- Job: upper rail and front leg of a folding wheelchair's right side frame.
- Datum: where the rail's axis meets the rear tube's axis; x to the rear, z up.
- The rail runs level to a knee at x = -514. The leg falls from there, 13 degrees forward and 5.5 degrees inward.
- Rear end: welded to an upright 28 mm tube.
- Welded on: seat hooks at x = -82 and -338, armrest post at -147, link lug at -247, and a 20 mm strut 176 mm down the leg.
- Screwed on: parking lock, two vertical M6 at x = -385 and -405; side guard, two M5 from outboard at -142 and -292.
- A 22 mm footrest tube slides into the leg, held by an M6 cross bolt 240 mm below the knee.
- Load: 250 N down at each hook.
- Outdoor use; low mass matters. 100 a year.

The footrest tube sets the size. A 28 mm tube with a 2.8 mm wall has a 22.4 mm bore, so the 22 mm tube slides in with 0.4 mm to spare.

I use 6061-T6 for its low mass. As a simple beam between rear tube and knee, the rail sees 26 N m at the first parking lock hole. With 6.6 mm holes through top and bottom that is about 31 MPa, which leaves room for shocks and for the softer metal beside welds.

One bend of 70 mm radius makes the knee, so no weld is needed at that corner. It stretches the outside of the tube by 14/70 = 20%. 6061-T6 breaks at roughly 10 to 12%, so the tube is bought in the softer T4 temper, bent over a mandrel and then aged to T6, before it is drilled and welded. The leg ends 268 mm below the knee, 28 mm past the cross bolt. The rear end is coped to 28 mm to sit round the rear tube.

The guard's screws have access only from outside. Their holes are 7 mm, with an 8 mm spot face 0.6 mm deep, so that blind rivet nuts sit flush. Holes are drilled in a jig after bending, which places them relative to the knee.

The part in CadQuery (millimetres):

```python
"""Right front tube."""

import math
import cadquery as cq

CLEAR = {3: 3.4, 4: 4.5, 5: 5.5, 6: 6.6}
RIVET_NUTS, RIVET_HEAD = {5: (7, 8), 6: (9, 10)}, 0.6  # reduced head: hole, spot face


def sin(a):
    return math.sin(math.radians(a))


def cos(a):
    return math.cos(math.radians(a))


POST_X = 62
TUBE_D, TUBE_WALL = 28, 2.8  # takes a 22 tube inside
KNEE_X, KNEE_R, LEG_RAKE, LEG_LEAN, LEG_LEN = -452, 70, 13, 5.5, 268
GUARD_SCREWS_X = (-230, -80)
LOCK_X = -333
LOCK_BOLTS = 10
LOCK_BOLTS_X = (LOCK_X - LOCK_BOLTS, LOCK_X + LOCK_BOLTS)
HANGER_BOLT = 240  # along the leg from the knee

leg_up = cq.Vector(sin(LEG_RAKE), cos(LEG_RAKE) * sin(LEG_LEAN), cos(LEG_RAKE) * cos(LEG_LEAN))


def on_leg(down):
    return cq.Vector(KNEE_X - POST_X, 0, 0) - leg_up * down


# Square to the leg, pointing outboard.
EY = cq.Vector(0, 1, 0)
leg_out = (EY - leg_up * leg_up.dot(EY)).normalized()

# A tube along two straight runs, with a bend at the knee.
start, knee, end = cq.Vector(-4, 0, 0), on_leg(0), on_leg(LEG_LEN)
a, b = (knee - start).normalized(), (end - knee).normalized()
run = KNEE_R * math.tan(a.getAngle(b) / 2)
bend_start, bend_end = knee - a * run, knee + b * run
path = cq.Wire.assembleEdges(
    [
        cq.Edge.makeLine(start, bend_start),
        cq.Edge.makeTangentArc(bend_start, a, bend_end),
        cq.Edge.makeLine(bend_end, end),
    ]
)
tube = (
    cq.Workplane("YZ", origin=(-4, 0, 0))
    .circle(TUBE_D / 2)
    .circle(TUBE_D / 2 - TUBE_WALL)
    .sweep(path)
)

# The fish-mouth where the post passes through.
cope = cq.Workplane("XY").circle(TUBE_D / 2).extrude(20, both=True)

lock_holes = (
    cq.Workplane("XY")
    .pushPoints([(x - POST_X, 0) for x in LOCK_BOLTS_X])
    .circle(CLEAR[6] / 2)
    .extrude(TUBE_D, both=True)
)

# For blind rivet nuts whose heads lie flush with the tube's face.
rivet_d, spot_face = RIVET_NUTS[5]
guard_points = [(x - POST_X, 0) for x in GUARD_SCREWS_X]
guard_face = cq.Workplane("XZ", origin=(0, TUBE_D / 2, 0)).pushPoints(guard_points)
rivet_holes = guard_face.circle(rivet_d / 2).extrude(6)
spot_faces = (
    cq.Workplane("XZ", origin=(0, TUBE_D / 2, 0))
    .pushPoints(guard_points)
    .circle(spot_face / 2)
    .extrude(RIVET_HEAD)
)

hanger_hole = (
    cq.Workplane(cq.Plane(origin=on_leg(HANGER_BOLT), xDir=leg_up, normal=leg_out))
    .circle(CLEAR[6] / 2)
    .extrude(TUBE_D, both=True)
)

result = (
    tube.cut(cope)
    .cut(lock_holes)
    .cut(rivet_holes)
    .cut(spot_faces)
    .cut(hanger_hole)
)
```
